The face of a bench-top humanoid, which nods from -10° to 20° and carries the camera and the nod servo. Datum: the point between the shoulders, x to the robot's right, y forward, z up.
- Nod axis: parallel to x at y 95.3, z 176.3. A fixed fork holds it, 17 mm between its cheeks, with a 15 mm journal on each for a 15 x 24 x 5 ball bearing.
- Nod servo: 45.2 x 24.7 x 35 mm, shaft parallel to x at y 83.3, z 213.4, horn face at x -24 facing left, tail up and leaning 32° forward. Its pinion has a 13 mm pitch radius and rolls on a fixed wheel. A separate cap closes the servo in from behind.
- Stereo camera: board 66 x 18, looking forward at z 244, with a cover of 82 x 33 on its face at y 171.
- Load: 223 N at the pinion when the servo stalls (2.9 N m).
- A human-looking face, open at the back; the servo lead and USB cable need holds.
- Indoors; 20 a year.

The face is a thin curved skin with a servo cradle, a bearing tongue and a camera pocket grown into its back. Sintered PA12 makes all that in one piece without supports, and needs no mould for 20 a year.

The skin is 2.2 mm thick, but only about 1.1 mm on the lips and on the steep flanks and underside of the nose, which can still be sintered. The loads run through ribs: a 3 mm shelf crosses the face at z 223, two 3 mm ribs rise from it toward the brow, and one runs down the middle to the nod axis.

The tongue there is 16 mm wide, which leaves 0.5 mm to each fork cheek. A bearing is pressed into each side, against a lip 6 mm thick between them.

The cradle takes the front half of the servo, and the cap's two screws bite into lugs beside it. Servo and tongue are thus tied by one piece, which holds the gear's centre distance at 39 mm.

The camera lies in a pocket 8 mm deep, on a ledge round its edge. Small arches hold the leads.

CAD program (CadQuery, mm):

```python
"""Mask."""

import math
import cadquery as cq

BOTH = (-1, 1)
PLAY = 0.2  # a side, in servo pockets
TIGHT = 0.05  # on the diameter, where pins, bearings and splines are pressed into prints
LEAD_IN = 0.4
WALL = 2.5
SMALL = (2.2, 2.5, 1.7, 4.8)
LARGE = (2.9, 3.3, 2.3, 6.2)
SCREW_L = 9.5
SCREW_SEAT = 3  # plastic under a head
HINGE_BEARING = (15, 24, 5)  # 6802
SERVO_NOSE, SERVO_TAIL, SERVO_W = 10.11, 35.11, 24.72
SERVO_TOP, SERVO_FRONT, SERVO_BACK, SERVO_BOTTOM = -3.5, -6, -35.5, -38.5
SERVO_CORNER = 3
HORN_D = 20
HEAD_AT, HEAD_LEAN = (5, 162), 32
NOD_AT, NOD_FORK = (69, 60), (8, 16)  # half widths of the mask's tongue and of the housing's fork
NOD_MODULE = 2
NOD_PINION = 13
NOD_WHEEL = 26
NOD_GEAR_X = -24
NOD_CENTRES = NOD_MODULE * (NOD_PINION + NOD_WHEEL) / 2
NOD_TURN = 140
MASK_ROWS = [(92, 12, 98, 110), (96, 20, 92, 120), (104, 29, 84, 127), (119, 43, 68, 131), (139, 57, 55, 135), (152, 61, 54, 143),
             (169, 64, 58, 156),
             (185, 66, 62, 161), (201, 66, 68, 158), (216, 67, 72, 165), (232, 67, 78, 168), (255, 63, 85, 168), (276, 56, 90, 157),
             (296, 39, 94, 132), (307, 15, 96, 109)]
FACE = [(0, 172, 12, 11, 19), (0, 194, 9, 16, 12), (0, 144, 22, 5, 7), (0, 131, 19, 5, 7), (-30, 205, 15, 10, -7), (30, 205, 15, 10, -7)]
MASK_RIM = [(95, 315), (94, 297), (91, 280), (85, 253), (73, 219), (55, 176), (38, 132), (64, 109), (87, 96.5), (87, 90)]
MASK_WALL, MASK_RIB_X, MASK_SHELF = 2.2, 13, 223
TEMPLE_BLOCK, TEMPLE_HOLE = (-58, -38, 76, 100, 232, 247), (84, 236)
CAMERA_Z, CAMERA_FRONT, CAMERA_BLOCK = 244, 171, (82, 33)
CAMERA_BOARD = (66, 18)


def seat(at, z_dir, x_dir=(1, 0, 0)):
    """A place with its Z along z_dir."""
    return cq.Location(cq.Plane(origin=at, xDir=x_dir, normal=z_dir))


def put(place, body):
    return cq.Workplane(obj=body.val().moved(place))


def block(x0, x1, y0, y1, z0, z1):
    return cq.Workplane("XY", origin=(x0, y0, z0)).box(x1 - x0, y1 - y0, z1 - z0, centered=False)


def lobe(p, r, q, s, a, b):
    """Two circles, of radius r at p and s at q, with their tangents, extruded along X from a to b."""
    heading, opening = math.atan2(q[1] - p[1], q[0] - p[0]), math.acos((r - s) / math.dist(p, q))
    on = lambda c, radius, turn: (c[0] + radius * math.cos(heading + turn), c[1] + radius * math.sin(heading + turn))
    return (
        cq.Workplane("YZ", origin=(a, 0, 0))
        .moveTo(*on(p, r, opening))
        .threePointArc(on(p, r, math.pi), on(p, r, -opening))
        .lineTo(*on(q, s, -opening))
        .threePointArc(on(q, s, 0), on(q, s, opening))
        .close()
        .extrude(b - a)
    )


def turned(profile):
    """A profile of (radius, place along the axis), revolved about Z."""
    return (
        cq.Workplane("XZ")
        .polyline(profile)
        .close()
        .revolve(360, (0, 0, 0), (0, 1, 0))
        .rotate((0, 0, 0), (0, 0, 1), 40)
    )


def polar(radius, degrees):
    return radius * math.cos(math.radians(degrees)), radius * math.sin(math.radians(degrees))


def between(rows, x):
    """The row at x, on curves that pass through the given rows and never overshoot them."""
    rates = [[(v - u) / (b[0] - a[0]) for u, v in zip(a, b)] for a, b in zip(rows, rows[1:])]
    slopes = [rates[0], *([2 * p * q / (p + q) if p * q > 0 else 0 for p, q in zip(a, b)] for a, b in zip(rates, rates[1:])), rates[-1]]
    k = max([0] + [i for i in range(len(rows) - 1) if rows[i][0] <= x])
    h = rows[k + 1][0] - rows[k][0]
    t = (x - rows[k][0]) / h
    return [(1 + 2 * t) * (1 - t) ** 2 * a + t * (1 - t) ** 2 * h * p + t * t * (3 - 2 * t) * b + t * t * (t - 1) * h * q
            for a, b, p, q in zip(rows[k], rows[k + 1], slopes[k], slopes[k + 1])]


def screw_hole(place, size, grip=SCREW_SEAT, length=SCREW_L, above=60):
    """For a thread-forming screw whose head bears at place: room for the driver, clearance through the grip, then the pilot."""
    _, clear, pilot, head = (d / 2 for d in size)
    steps = [(0, above), (head, above), (head, 0), (clear, 0), (clear, -grip - 0.1), (pilot, -grip - 0.6), (pilot, -length - 1),
             (0, -length - 1)]
    return put(place, turned(steps))


def bore(place, d, depth):
    """A blind hole down from place, with a lead-in."""
    r = d / 2
    return put(place, turned([(0, 0.1), (r + LEAD_IN, 0.1), (r, 0.1 - LEAD_IN), (r, -depth), (0, -depth)]))


def tie_bridge(place, height):
    """An arch that stands on a wall, under the leads that are tied to it at place."""
    return put(place, block(-3, 3, -3, 3, -height, -1.6).cut(block(-1.7, 1.7, -4, 4, -5.6, -3.6)))


HEAD_FRAME = cq.Location((0, *HEAD_AT), (1, 0, 0), -HEAD_LEAN)
NOD_SERVO = cq.Location((0, *NOD_AT)) * seat((NOD_GEAR_X, *polar(NOD_CENTRES, NOD_TURN)), (-1, 0, 0), (0, 0, 1))
NOD_BEARINGS = [seat((s * NOD_FORK[0], *NOD_AT), (s, 0, 0), (0, 1, 0)) for s in BOTH]
NOD_CAP_SCREWS = [(SERVO_TAIL + 5, -21), (-3, SERVO_BOTTOM - 5)]
CAMERA_SEAT = seat((0, CAMERA_FRONT, CAMERA_Z), (0, 1, 0), (1, 0, 0))
MASK_TIE, TEMPLE_TIE = seat((27, 111, MASK_SHELF + 10), (0, 0, 1), (-0.4, 1, 0)), seat((-48, 88, TEMPLE_BLOCK[5] + 7), (0, 0, 1), (0, 1, 0))
CAMERA_SCREWS = [cq.Location((s * 37, 0, SCREW_SEAT)) for s in BOTH]


def nod_cradle():
    """The front half of the block round the nod servo."""
    x = PLAY + WALL
    lugs = cq.Workplane("XZ").pushPoints(NOD_CAP_SCREWS).circle(9.5 / 2).extrude(-10)
    return (
        block(-SERVO_NOSE - x, SERVO_TAIL + x, 0, SERVO_W / 2 + WALL, SERVO_BOTTOM - WALL, SERVO_FRONT + 1 + WALL)
        .edges("|Z and >Y")
        .fillet(SERVO_CORNER - 0.5 + WALL)
        .union(lugs)
    )


def nod_pocket():
    """The pocket of the nod servo, stepped to the case, with its horn, its leads and the screws of the cap."""
    pocket = (
        block(-SERVO_NOSE - PLAY, SERVO_TAIL + PLAY, -SERVO_W / 2, SERVO_W / 2, SERVO_BACK - PLAY, SERVO_FRONT + PLAY)
        .edges("|Z")
        .fillet(SERVO_CORNER - 0.5)
        .union(block(-7.8, SERVO_TAIL - 0.5, -7.8, 7.8, SERVO_BACK, 0))
        .union(block(-4, SERVO_TAIL - 3.6, -9.3, 9.3, SERVO_BOTTOM - PLAY, SERVO_FRONT - 1))
        .union(cq.Workplane("XY").circle(HORN_D / 2 + 1).extrude(SERVO_TOP - 0.3))
        .union(block(8, 19, -11, 11, -50, -30))
    )
    for x, z in NOD_CAP_SCREWS:
        pocket = pocket.union(screw_hole(seat((x, -SCREW_SEAT, z), (0, -1, 0)), LARGE))
    return pocket


def mask_skin(wall=0):
    """Lofted upward through ovals that carry the relief of the face."""
    low, high = MASK_ROWS[0][0] + wall, MASK_ROWS[-1][0] - wall
    outlines, count = [], 36
    for k in range(count + 1):
        t = k / count
        z = low + (high - low) * (t - 0.08 * math.sin(2 * math.pi * t))
        _, width, middle, front = between(MASK_ROWS, z)
        _, next_width, _, next_front = between(MASK_ROWS, z + 1)
        width, front = width - wall * math.hypot(1, next_width - width), front - wall * math.hypot(1, next_front - front)
        points = []
        for i in range(count):
            turn = 360 * i / count
            across, ahead = polar(1, turn + 25 * math.sin(math.radians(turn)) - 90)
            x = width * across
            relief = sum(h * math.exp(-((x - u) / a) ** 2 - ((z - v) / b) ** 2) for u, v, a, b, h in FACE) * max(ahead, 0)
            points.append(cq.Vector(x, middle + (front - middle) * ahead + relief, z))
        outline = cq.Edge.makeSpline(points, periodic=True, parameters=[float(i) for i in range(count + 1)])
        outlines.append(cq.Wire.assembleEdges([outline]))
    return cq.Workplane(obj=cq.Solid.makeLoft(outlines))


_, *pivot = (HEAD_FRAME * cq.Location((0, *NOD_AT))).toTuple()[0]
cradle, tongue = HEAD_FRAME * NOD_SERVO, NOD_FORK[0]
wide, high = (v / 2 for v in CAMERA_BLOCK)
long, short = (v / 2 + PLAY for v in CAMERA_BOARD)
x0, x1, y0, y1, z0, z1 = TEMPLE_BLOCK

ribs = (
    block(-80, 80, 104, 200, MASK_SHELF, MASK_SHELF + 3)
    .union(block(-1.5, 1.5, pivot[0], 200, pivot[1] - 12, MASK_SHELF + 1))
    .union(put(CAMERA_SEAT, block(1 - wide, wide - 1, 1 - high, high - 1, -12, 9)))
    .union(block(-80, x0 + 1, y0 + 12, y1 - 1, z0 + 1, z1 - 1))
)
for s in BOTH:
    ribs = ribs.union(block(s * MASK_RIB_X - 1.5, s * MASK_RIB_X + 1.5, 0, 200, MASK_SHELF + 1, 320))

behind = cq.Workplane("YZ", origin=(-90, 0, 0)).polyline([*MASK_RIM, (-80, 90), (-80, 315)]).close().extrude(180)
mask = mask_skin().cut(mask_skin(MASK_WALL).cut(ribs)).cut(behind)

for s in BOTH:
    mask = mask.union(
        cq.Workplane("YZ", origin=(s * MASK_RIB_X - 1.5, 0, 0))
        .polyline([(68, 248), (101, 248), (101, 302), (89, 302)])
        .close()
        .extrude(3)
    )
    mask = mask.cut(cq.Workplane("YZ", origin=(s * 70 - 10, 0, 0)).moveTo(*TEMPLE_HOLE).circle(1.5).extrude(20))

# ways for cap and camera cable
mask = (
    mask.cut(put(cradle, block(-20, SERVO_TAIL + 10.3, -80, 0, -50, 0)))
    .cut(block(-20, 20, 119, 150, 229, 252).edges("|X").fillet(4))
)

mask = (
    mask.union(put(cradle, nod_cradle()))
    .union(lobe(pivot, 16, (102, 208), 8, -tongue, tongue))
    .union(block(-16, 16, 87, 103, 300, 309).edges("|Y").fillet(2))
    .union(put(CAMERA_SEAT, block(-wide, wide, -high, high, -26, 0).edges("|Z").fillet(4)))
    .union(block(*TEMPLE_BLOCK).cut(block(x0 + 2, x1 - 2, y0 + 2, y1 - 2, z0, z1 - 2)))
    .union(tie_bridge(MASK_TIE * cq.Location((0, 0, -0.3)), 8))
    .union(tie_bridge(TEMPLE_TIE, 8))
)

mask = (
    mask.cut(put(CAMERA_SEAT, block(-long, long, -short, short, -8, 1)))
    .cut(put(CAMERA_SEAT, block(3 - long, long - 3, 2 - short, short - 2, -28, 0)))
    .cut(put(cradle, nod_pocket()))
    .cut(cq.Workplane("YZ", origin=(-tongue, 0, 0)).moveTo(*pivot).circle(21 / 2).extrude(2 * tongue))
)
for place in NOD_BEARINGS:
    mask = mask.cut(bore(HEAD_FRAME * place, HINGE_BEARING[1] - TIGHT, HINGE_BEARING[2]))
for place in CAMERA_SCREWS:
    mask = mask.cut(screw_hole(CAMERA_SEAT * place, SMALL))

result = mask
```
